- Closes a gap in a welded bed frame where a large turning plate dips between two members.
- Datum: the frame's underside (z = 0) and a vertical seat face (x = 0), with y = 0 on the brace's centre line.
- The seat is flat from y = -84 mm to beyond y = +50 mm.
- At the other end stands a member with a vertical face. It crosses the centre line at x = 246 mm, at 35° to that line, runs away from the seat toward -y, and is 100 mm high.
- The turning plate's lowest point sweeps 72 mm above the underside.
- Carries 4 kN along its length, either way, when the bed is lifted.
- Needed: 120 a year, welded in place.

Height is the scarce thing here: everything must stay well below the sweep at 72 mm. A flat box tube of S235, 100 mm wide and only 30 mm high, lies with its underside flush with the frame and keeps 42 mm free above it.

The width makes up for the low height. It gives a long weld at each end and keeps the joint stiff sideways, the way the gap would otherwise rack. With 3 mm walls the section has about 720 mm², so 4 kN gives 5.5 MPa.

One end is sawn square for the flat seat. The other is cut at 55° from square to lie on the slanting face. The tube measures 246 mm along its middle, 317 mm on its long edge and 174 mm on its short one. A saw makes both cuts, and no fitting piece is needed.

The part in build123d (millimetres):

```python
"""Brace. Here z = 0 is at half its height, 15 above the frame's underside."""

from math import acos, radians, sin, tan
from build123d import *

BED_TURN = 35
TUBE = 100
BED_NOTCH = 170
BED_KNEE = -197
BRACE_U = 85
BRACE_H = 30
BRACE = (TUBE, BRACE_H, 3, 6, BED_NOTCH - BED_KNEE - BRACE_U / tan(radians(BED_TURN)), 0, BED_TURN - 90)


def outline(corners, plane=Plane.XY):
    """A face through the corners (u, v) or (u, v, radius)."""
    points, runs = [Vector(c[0], c[1]) for c in corners], []
    for k, (corner, p) in enumerate(zip(corners, points)):
        r = corner[2] if len(corner) > 2 else 0
        a, b = (points[k - 1] - p).normalized(), (points[(k + 1) % len(points)] - p).normalized()
        half = acos(max(-1, a.dot(b))) / 2
        runs.append([p + a * (r / tan(half)), p + (a + b).normalized() * (r / sin(half) - r), p + b * (r / tan(half))] if r else [p])
    edges = []
    for run, following in zip(runs, runs[1:] + runs[:1]):
        if len(run) == 3:
            edges.append(Edge.make_three_point_arc(*run))
        if (following[0] - run[-1]).length > 1e-6:
            edges.append(Edge.make_line(run[-1], following[0]))
    face = Face(Wire(edges))
    return plane * (face if face.normal_at().Z > 0 else -face)


def sawn(w, h, wall, r, length, start=0, end=0):
    """Box tube along x, with the mitres of its two ends in degrees."""
    a, b = w * tan(radians(start)), w * tan(radians(end))
    with BuildPart() as part:
        with BuildSketch(Plane.YZ.offset(-2 * w)):
            RectangleRounded(w, h, r)
            RectangleRounded(w - 2 * wall, h - 2 * wall, r - wall, mode=Mode.SUBTRACT)
        extrude(amount=length + 4 * w)
        extrude(outline([(-a, -w), (length - b, -w), (length + b, w), (a, w)]), h, both=True, mode=Mode.INTERSECT)
    return part.part


result = sawn(*BRACE)
```
